- Last gear of a right-angle servo gear motor: it turns the hollow output shaft at 11/41 of the pinion's speed.
- Datum: the point where both axes cross at 90°; positive along the output axis toward the wheel's back.
- Pinion: 11 teeth, module 2.25, 20° pressure angle, 25° right-hand spiral, profile shift +0.35, face width 13 mm, each tooth thinned by 0.04 mm. Its end face lies 33 mm from the output axis.
- Shaft: seat 38.04 mm, with a 10 mm wide key standing 3 mm proud. Its collar stops the wheel at -8 mm; a spacer bears on the wheel at 21 mm. The shaft is pressed in from the collar's side.
- The housing leaves a radius of 47.5 mm.
- Peak torque 72 Nm, in both directions; this mesh may add about 6 arcmin of play.
- Runs in an oil bath. 4,000 are needed a year.

With 41 teeth of module 2.25 and a left-hand spiral, the wheel matches its pinion and measures 93 mm over the tips, inside the 47.5 mm radius. At peak the teeth carry 72 Nm / 39.8 mm = 1,800 N. 16MnCr5, case-hardened, gives them hard flanks on a tough core.

The blank steps from a 93 mm disc to a 52 mm hub. Forging it near that shape saves much turning at 4,000 a year.

Each tooth is thinned by 0.04 mm. With the pinion's equal share, the play is 0.08 / 46.1 rad = 6 arcmin. The flanks fall away by 0.015 mm toward both ends, which keeps the load off the tooth edges.

The hub makes the bore 29 mm long, for the press fit and the key. It leaves 3.1 mm of wall at the keyway's corners and stays 5 mm clear of the pinion. The bore is ground after hardening, and a small chamfer leads the shaft in.

CAD program (FreeCAD, mm):

```python
"""Bevel wheel."""

import FreeCAD as App
import Part
from FreeCAD import Vector
from math import acos, asin, atan, cos, hypot, log, pi, radians, sin, tan

BEVEL_BACKLASH = 0.04
CROWNING = 0.015
BEVEL_MODULE, BEVEL_TEETH, CROWN_TEETH, BEVEL_FACE, BEVEL_SHIFT, SPIRAL = 2.25, 11, 41, 13, 0.35, 25
CONE = BEVEL_MODULE * hypot(BEVEL_TEETH, CROWN_TEETH) / 2
PRESSURE = radians(20)
HUB_D = 38
HUB_FROM = -8
HUB_TO = 21
OUT_KEY = (10, 8, 25)
CROWN_KEYWAY = (OUT_KEY[0], HUB_D / 2 + 3.3)


def turned(profile):
    """A round body about Z from its (radius, z) outline."""
    points = [Vector(r, 0, z) for r, z in profile]
    face = Part.Face(Part.makePolygon(points + points[:1]))
    return face.revolve(Vector(0, 0, 0), Vector(0, 0, 1), 360)


def cut_keyway(body, width, reach):
    return body.cut(Part.makeBox(reach, width, 200, Vector(0, -width / 2, -100)))


def on_cone(teeth, distance, height):
    """(radius, z) of a point so far from the apex along the pitch cone, and so high over it at the heel."""
    delta, up = asin(BEVEL_MODULE * teeth / 2 / CONE), height * distance / CONE
    return distance * sin(delta) + up * cos(delta), distance * cos(delta) - up * sin(delta)


def spline(points):
    curve = Part.BSplineCurve()
    curve.interpolate(points)
    return curve.toShape()


def bevel_gaps(teeth, shift, hand):
    """The gaps of a spiral bevel gear whose apex is the origin: spherical involutes, round at the root."""
    r = BEVEL_MODULE * teeth / 2
    delta = asin(r / CONE)
    base = asin(sin(delta) * cos(PRESSURE))
    involute = lambda a: acos(cos(max(a, base)) / cos(base)) / sin(base) - acos(tan(base) / tan(max(a, base)))
    relief = lambda distance: BEVEL_BACKLASH / 2 + CROWNING * (2 * (CONE - distance) / BEVEL_FACE - 1) ** 2
    half = lambda a, distance: (pi / 2 - 2 * shift * tan(PRESSURE)) / teeth + relief(distance) / r - involute(delta) + involute(a)
    lead = lambda distance: hand * tan(radians(SPIRAL)) * log(distance / (CONE - BEVEL_FACE / 2)) / sin(delta)
    cone = lambda modules: delta + atan((modules + shift) * BEVEL_MODULE / CONE)

    def point(distance, a, turn):
        extra = 0
        for _ in range(4):  # onto the plane of the section
            reach = distance / (sin(a) * sin(delta) * cos(turn + extra) + cos(a) * cos(delta))
            extra = lead(reach) - lead(distance)
        reach = distance / (sin(a) * sin(delta) * cos(turn + extra) + cos(a) * cos(delta))
        turn += extra + lead(distance)
        return Vector(reach * sin(a) * cos(turn), reach * sin(a) * sin(turn), reach * cos(a))

    flank, sections = [cone(-0.95 + 0.35 * k) for k in range(7)], []
    for k in range(5):
        distance = CONE + 1.5 - (BEVEL_FACE + 3) * k / 4
        left, right = [[point(distance, a, side * half(a, distance)) for a in flank] for side in (-1, 1)]
        sections.append(Part.Wire([
            spline(left),
            Part.Arc(left[-1], point(distance, flank[-1], 0), right[-1]).toShape(),
            spline(right[::-1]),
            Part.Arc(right[0], point(distance, cone(-1.25), 0), left[0]).toShape(),
        ]))
    gap = Part.makeLoft(sections, True, False, False, 8)
    return [gap.rotated(Vector(0, 0, 0), Vector(0, 0, 1), 360 * k / teeth) for k in range(teeth)]


def bevel_rim(teeth, shift):
    """Toe root, toe tip, heel tip and heel root of a bevel blank."""
    tip, root = (1 + shift) * BEVEL_MODULE, (shift - 1.5) * BEVEL_MODULE
    return [on_cone(teeth, d, h) for d, h in ((CONE - BEVEL_FACE, root), (CONE - BEVEL_FACE, tip), (CONE, tip), (CONE, root))]


CROWN_RIM = bevel_rim(CROWN_TEETH, -BEVEL_SHIFT)
CROWN_HUB_R = 26
CROWN_BLANK = [(HUB_D / 2, HUB_FROM + 0.5), (HUB_D / 2 + 0.5, HUB_FROM), (CROWN_HUB_R, HUB_FROM), (CROWN_HUB_R + 2, CROWN_RIM[0][1]), *CROWN_RIM,
               (CROWN_RIM[3][0], HUB_TO - 1), (CROWN_RIM[3][0] - 1, HUB_TO), (HUB_D / 2, HUB_TO)]

wheel = turned(CROWN_BLANK)
wheel = cut_keyway(wheel, *CROWN_KEYWAY)
wheel = wheel.cut(bevel_gaps(CROWN_TEETH, -BEVEL_SHIFT, -1))

# join the tooth tips that the seam of the turned blank splits
unify = Part.ShapeUpgrade.UnifySameDomain(wheel)
unify.build()

result = unify.shape()
Part.show(result)
```
